If a robot joint overruns, a rubber-covered post on one link strikes the next link. This piece is the post's hard core.

- It stands upright on a flat machined aluminium boss, over an M16 thread that is usable to 29 mm below the face.
- An M16 × 50 cap screw holds it; the screw's head is 24 mm across and 16 mm high.
- A bought rubber sleeve, 33.5 mm bore, 40 mm outside and 40 mm long, covers it over its whole length.
- The blow comes from the side: up to 17 kN, spread between 16 and 40 mm above the boss.
- Neither core nor screw may stand out past the sleeve.
- 400 a year.

The core has to take 17 kN from the side without bending, with a screw down its middle. I make it 40 mm long, like the sleeve, and 34 mm across, so that the 33.5 mm rubber grips it by stretching.

The screw's seat lies 19 mm above the foot, which stands on a steel ring 5 mm thick. The 16 mm head then ends 5 mm below the top, and 50 − 19 − 5 = 26 mm of thread reaches into the aluminium. The ring mustn't be left out: the screw would then reach 31 mm down, and jam where the thread ends at 29 mm before it clamps. The counterbore is 26 mm wide for the 24 mm head, and the hole below it is 18 mm.

The foot is the most loaded section. The blow's middle lies 28 mm above the boss and so 23 mm above the foot, whose 34/18 mm section it bends with 390 N m, about 110 N/mm², on top of the screw's clamping. 42CrMo4 bears both, with a reserve for harder knocks. The boss wouldn't bear the bare foot: to hold 17 kN by friction of 0.15, the screw must clamp with 113 kN, which would press 198 N/mm² on the aluminium through the 33/19 mm ring that the chamfers leave, and with 153 from the blow's 480 N m there the foot's edge would reach about 350, where cast A356 yields near 200. So the foot stands on a hard steel ring, 44 mm across and 5 mm thick with an 18 mm hole, which brings this down to about 150. The ring is a piece of its own, which I ask the joint's designer to add under each core; it stays below the blow, and core and sleeve keep their 40 mm. Everything is round, so it is turned from tube, with chamfers that let the sleeve slide on.

The model of the core, in CadQuery:

```python
"""Stop bush."""

import cadquery as cq

CLEAR = {3: 3.4, 4: 4.5, 5: 5.5, 6: 6.6, 8: 9, 10: 11, 12: 13.5, 16: 18}
COUNTERBORE = {3: 6.5, 4: 8, 5: 9.5, 6: 11, 8: 15, 10: 17.5, 12: 20, 16: 26}
BUFFER = 40
BUFFER_CORE = 34
BUFFER_SEAT = 19  # above the foot, which stands on a steel ring 5 thick

result = (
    cq.Workplane("XY")
    .circle(BUFFER_CORE / 2)
    .extrude(BUFFER)
    .faces(">Z")
    .workplane()
    .cboreHole(CLEAR[16], COUNTERBORE[16], BUFFER - BUFFER_SEAT)
    .faces("<Z")
    .edges()
    .chamfer(0.5)
    .faces(">Z")
    .edges(cq.selectors.RadiusNthSelector(0))
    .chamfer(0.5)
    .faces(">Z")
    .edges(cq.selectors.RadiusNthSelector(-1))
    .chamfer(1)
)
```
